- Front casing of a running robot's leg drive: it holds the output bearing and seal, and fixes the drive to a limb.
- Datum: the axis and the face against the limb; forward is positive.
- Limb: 96 mm bore; 118 mm bolt circle with eight M5 screws at 22.5° + 45° steps, entering 8 mm, and two 6 mm dowels at 90° and 270°, standing 6 mm forward.
- Bearing 70 × 100 × 13, front at −4; its outer ring must be clamped. Seal 78 × 90 × 5, from −3 to +2.
- Reducer rim, 133 across, from −17 to −20. Behind it, a 136 mm motor casing with M4 threads on the same circle at 0, 45, 135, 180, 225 and 315°; the dowels run on into it.
- Load: 300 N m, and 15 kN sideways 23 mm ahead of the face.
- Road grit outside. 180 a year.

The bearing and seal must share one axis, so both seats are bored from the back in one chucking of 7075 bar.

Each bearing's outer ring is measured first, and its seat is bored 0.02 mm shallower than the ring is wide: the model's 12.98 mm is for a full 13 mm. The ring stands 0.02 proud, and six M4 screws pull the reducer's rim against it. Their heads sink 11 mm, leaving 6 mm of metal beneath. A 1.5 mm skirt surrounds the rim and stops 0.3 mm short of the motor casing, so the clamping force goes through the rim.

A fixed 12.98 mm wouldn't clamp every bearing: outer rings are sold up to about 0.1 mm under width, and the narrowest would lie 0.08 mm below the face, loose. That one gets a seat 12.88 mm deep; the shoulder moves back, and the face against the rim stays at −17. Housing and bearing are marked as a pair, and replaced together.

The 2 mm spigot is 95.92 across and only guides the drive in. The pressed dowels place it. If friction held nothing, each would carry up to 7.5 kN of side load and 300 / 0.118 = 2.5 kN from torque: 355 MPa in shear, fit for hardened pins.

Sixteen blind 11 mm holes between the screws remove about 55 g.

The part in build123d (millimetres):

```python
"""Leg drive housing."""

import math
from functools import cache
from types import SimpleNamespace
from build123d import *

PRESS = 0.02
LEAD_IN = 0.5
SPIGOT_PLAY = 0.08
SEAT_PRESS = 0.008
NIP = 0.02  # by which the outer ring stands proud; drawn for a full 13 mm, but each seat is bored to its own measured ring
PITCH = {2: 0.4, 2.5: 0.45, 3: 0.5, 4: 0.7, 5: 0.8, 6: 1, 8: 1.25, 10: 1.5}
TAP_DRILL = {2: 1.6, 2.5: 2.05, 3: 2.5, 4: 3.3, 5: 4.2, 6: 5, 8: 6.8, 10: 8.5}
CLEARANCE = {2: 2.4, 2.5: 2.9, 3: 3.4, 4: 4.5, 5: 5.5, 6: 6.6, 8: 9}
CAP_HEAD = {2: (3.8, 2, 1.5), 2.5: (4.5, 2.5, 2), 3: (5.5, 3, 2.5), 4: (7, 4, 3), 5: (8.5, 5, 4), 6: (10, 6, 5), 8: (13, 8, 6)}  # across, high, key
DRILL_POINT = 0.3  # of the diameter, at 118 degrees
BOARD_THICK = 1.6
BOARD_LIFT = 2.5
SHIELD_THICK = 2
SKIRT = 1.5
LARGE_BOARD = SimpleNamespace(name="Large", d=80, holes=70, angles=(45, 100, 260, 315), screw=3, room=7.5, socket=(10, 24, 12), plug=(14, 11, 9), socket_at=31, lead=6, amps=60,
                              pins=(-1.8, 2.6, 2.6), phases=(-30, 18.8, 3.8), bridge=(-25, -13, -27, 27))  # pins: x, half the pitch, hole; phases: x, pitch, hole; bridge: where the transistors lie
SMALL_BOARD = SimpleNamespace(name="Small", d=46, holes=39, angles=(90, 270), screw=2, room=5.5, socket=(6, 15, 3.5), plug=(7, 7, 5), socket_at=17, lead=4, amps=15,
                              pins=(-0.9, 1.7, 1.4), phases=(-17.8, 8.4, 1.8), bridge=(-15.5, -10.5, -12, 12))


def drive_size(**sizes):
    """A module's levels along its axis: z = 0 is the housing's mounting face, and the output looks up."""
    m = SimpleNamespace(**sizes)
    m.z_roller = -m.lip - m.roller[2]  # back of the output bearing
    m.z_hub = m.z_roller + m.boss  # flange and carrier meet inside its bore
    m.z_rim = m.z_roller - m.rim  # back of the ring gear's rim
    m.z_stator = m.z_roller - m.stage - 0.5
    m.z_back = m.z_stator - m.stack - 2 * m.turns - 2  # back of the housing
    m.z_web = m.z_back + 1 + m.turns + m.web  # front of the rotor shaft's disc
    m.z_input = m.z_web + 1 + m.ball[2]  # front of the front rotor bearing
    m.z_board = m.z_back - SHIELD_THICK - BOARD_LIFT
    m.z_end = round(m.z_board - BOARD_THICK - m.board.room - 3)
    m.cover_circle = (m.d + m.bore) / 2
    m.cup = math.floor(m.cover_circle - CAP_HEAD[m.cover_screw][0] - 0.5)
    return m


LEG = drive_size(name="Leg", ratio=20, d=136, bore=126, seat=110, roller=(70, 100, 13), lip=4, seal=(78, 90, 5), spigot=(96, 2), proud=8, stage=14, rim=3, boss=4,
                 gap=90, hub=77, stack=22, turns=4, web=10, ball=(12, 21, 5), sun=(16, 8, 11.5), mount=(118, 5, 8), out=(56, 6, 6), dowel=32, centre=44,
                 hub_screws=(56, 5, 12, (20, 60, 100)), tie=(4, 16, 7), pin=(6, 32, 6, 90), cover_screw=2.5, cover_screws=4, board=LARGE_BOARD, torque=(100, 300))
SWIVEL = drive_size(name="Swivel", ratio=20, d=100, bore=89, seat=82, roller=(50, 80, 13), lip=4, seal=(58, 70, 5), spigot=(76, 2), proud=7, stage=12.5, rim=2.5, boss=4,
                    gap=62, hub=53, stack=15, turns=3.5, web=6, ball=(12, 21, 5), sun=(11, 6, 8.5), mount=(90, 4, 8), out=(39, 5, 6), dowel=32, centre=9,
                    hub_screws=(21, 5, 12, (0, 60)), tie=(4, 16, 6), pin=(4, 26, 4, 0), cover_screw=2.5, cover_screws=4, board=LARGE_BOARD, torque=(30, 90))
ANKLE = drive_size(name="Ankle", ratio=25, d=70, bore=61, seat=54, roller=(40, 51, 10), lip=2, seal=(43, 48, 3), spigot=(52, 1.5), proud=7, stage=10, rim=2.5, boss=3,
                   gap=41, hub=34, stack=22, turns=3, web=8, ball=(8, 16, 5), sun=(7, 5, 7), mount=(61, 3, 10), out=(30, 4, 3), dowel=26, centre=20,
                   hub_screws=(30, 3, 10, (30, 90)), tie=(2.5, 12, 4.5), pin=(3, 22, 4, 0), cover_screw=2, cover_screws=3, board=SMALL_BOARD, torque=(27, 82))
ARM = drive_size(name="Arm", ratio=20, d=60, bore=51, seat=44, roller=(30, 41, 10), lip=2, seal=(33, 38, 3), spigot=(42, 1.5), proud=6, stage=9, rim=2.5, boss=3,
                 gap=34, hub=28, stack=17, turns=2.5, web=5, ball=(8, 16, 5), sun=(6, 5, 7), mount=(51, 3, 6), out=(22, 3, 3), dowel=24, centre=11,
                 hub_screws=(22, 2.5, 10, (30, 90)), tie=(2.5, 12, 3.8), pin=(3, 22, 4, 0), cover_screw=2, cover_screws=3, board=SMALL_BOARD, torque=(10, 32))
FRONT = Plane.XZ
CUT = Mode.SUBTRACT


def polar(r, angle, centre=(0, 0)):
    return centre[0] + r * math.cos(math.radians(angle)), centre[1] + r * math.sin(math.radians(angle))


def bolt_circle(d, count, start=None):
    start = 180 / count if start is None else start
    return [polar(d / 2, start + 360 * k / count) for k in range(count)]


def turned(profile):
    """The solid of a profile (r, z) about z; a third number chamfers that corner."""
    points = []
    for before, (r, z, *size), after in zip(profile[-1:] + profile, profile, profile[1:] + profile[:1]):
        corner = Vector(r, z)
        points += [corner + (Vector(*p[:2]) - corner).normalized() * size[0] for p in (before, after)] if size else [corner]
    with BuildPart() as body:
        with BuildSketch(FRONT):
            with BuildLine():
                Polyline(*points, close=True)
            make_face()
        revolve(axis=Axis.Z)
    return body.part


def cut_at(frame, points, profile):
    tool = turned(profile)
    add([frame * Pos(*p) * tool for p in points], mode=CUT)


def drill(frame, points, d, depth, sink=None, blind=False, lead_in=0):
    """Holes down from a frame: plain, counterbored by sink (across, deep), or with a chamfered mouth."""
    mouth = [(sink[0] / 2, 0), (sink[0] / 2, -sink[1]), (d / 2, -sink[1])] if sink else [(d / 2 + lead_in, 0), (d / 2, -lead_in)][:1 + bool(lead_in)]
    cut_at(frame, points, [(0, 0), *mouth, (d / 2, -depth), (0, -depth - blind * DRILL_POINT * d)])


def tap(frame, points, thread, depth, blind=True):
    """Tapped holes; a blind one is drilled three pitches deeper."""
    core, floor = TAP_DRILL[thread] / 2, -depth - 3 * PITCH[thread]
    rest = [(core, -depth), (core, floor), (0, floor - 2 * core * DRILL_POINT)] if blind else [(0, -depth)]
    cut_at(frame, points, [(0, 0), (thread / 2, 0), (thread / 2, -depth), *rest])


def mount_points(m):
    return bolt_circle(m.mount[0], m.mount[2])


def pin_points(m):
    return bolt_circle(m.mount[0], 2, m.pin[3])


def tie_points(m):
    return [p for p in bolt_circle(m.mount[0], m.mount[2], 0) if all(math.dist(p, q) > 1 for q in pin_points(m))]


def tie_seat(m):
    return m.z_rim - m.tie[2] + m.tie[1]


@cache
def make_drive_housing(name):
    """The front half: its screws draw the ring gear against the output bearing's outer ring."""
    m = DRIVES[name]
    spigot, nose, seat, skirt = (m.spigot[0] - SPIGOT_PLAY) / 2, m.spigot[1], (m.roller[1] - SEAT_PRESS) / 2, m.z_rim + 0.3
    with BuildPart() as housing:
        add(turned([(m.seal[1] / 2, nose, 0.3), (spigot, nose, LEAD_IN), (spigot, 0), (m.d / 2, 0, LEAD_IN), (m.d / 2, skirt, 0.3), (m.d / 2 - SKIRT, skirt, 0.3),
                    (m.d / 2 - SKIRT, m.z_roller), (seat, m.z_roller, 0.3), (seat, -m.lip - NIP), (m.seal[1] / 2, -m.lip - NIP)]))
        tap(Location(), mount_points(m), m.mount[1], 2 * m.mount[1] + 1)
        drill(Location(), tie_points(m), CLEARANCE[m.tie[0]], -m.z_roller, sink=(CAP_HEAD[m.tie[0]][0] + 0.5, -tie_seat(m)))
        drill(Location(), pin_points(m), m.pin[0] - PRESS, -m.z_roller)
        if m is LEG:
            drill(Location(), bolt_circle(m.mount[0], 8, 12) + bolt_circle(m.mount[0], 8, -12), 11, 12, blind=True)
    return housing.part


DRIVES = {m.name: m for m in (LEG, SWIVEL, ANKLE, ARM)}

result = make_drive_housing('Leg')
```
